Two parallel runways on columns must be held at their distance at each end of a gantry. Design the cross member.

- It is fixed to the faces of two upright flanges, 345 mm tall and 160 mm wide, in one plane, 3,680 mm between centres.
- Flange bolts lie 140 mm above and below the member's centre line; keep 20 mm clear of their heads, which are 18 mm across flats.
- The ends get 6 mm caps, which must stay within the flanges' width.
- Axial load: 9 kN either way in hard braking; 50 kN once, if a carriage hits its buffers.
- The centre line is 2,265 mm above the floor. Carriers 1.9 m tall pass below.
- Painted surroundings, dusty, indoors.
- 40 a year.

Over 3.68 m, buckling decides, so the section should be hollow. A 100 x 150 x 4 tube in S355, with its 150 mm side upright, buckles at about π²EI/L² = 490 kN in its weaker direction, nearly ten times the buffer load. Its own weight bends it 0.3 mm.

It is sawn square to 3,820 mm, which takes it 70 mm past each flange's centre. That leaves 10 mm to the flange's edge, for the 6 mm cap and a little land beside it. The tube's flat side lies against both flanges and is welded there, so the ends need no mitre. Its top and bottom are 65 mm from the bolts' centres, and the underside is 2,190 mm above the floor.

A 6.6 mm hole through both walls at mid-length vents the tube once the caps are welded on.

CAD program (CadQuery, mm):

```python
"""Tie."""

import cadquery as cq

CLEAR = {4: 4.5, 6: 6.6, 8: 9, 10: 11, 12: 13.5, 16: 17.5, 20: 22, 24: 26}
SPAN = 3680  # between the runways
TIE = (100, 150, 4, 8)
TIE_PAST = 70
TIE_LENGTH = SPAN + 2 * TIE_PAST


def tube(size, length):
    """A hollow section about the x axis."""
    w, h, wall, r = size
    outer = cq.Workplane("YZ").rect(w, h).extrude(length).edges("|X").fillet(r)
    inner = (
        cq.Workplane("YZ")
        .rect(w - 2 * wall, h - 2 * wall)
        .extrude(length)
        .edges("|X")
        .fillet(r - wall)
    )
    return outer.cut(inner)


vent = (
    cq.Workplane("XY")
    .center(TIE_LENGTH / 2, 0)
    .circle(CLEAR[6] / 2)
    .extrude(TIE[1], both=True)
)

result = tube(TIE, TIE_LENGTH).cut(vent)
```
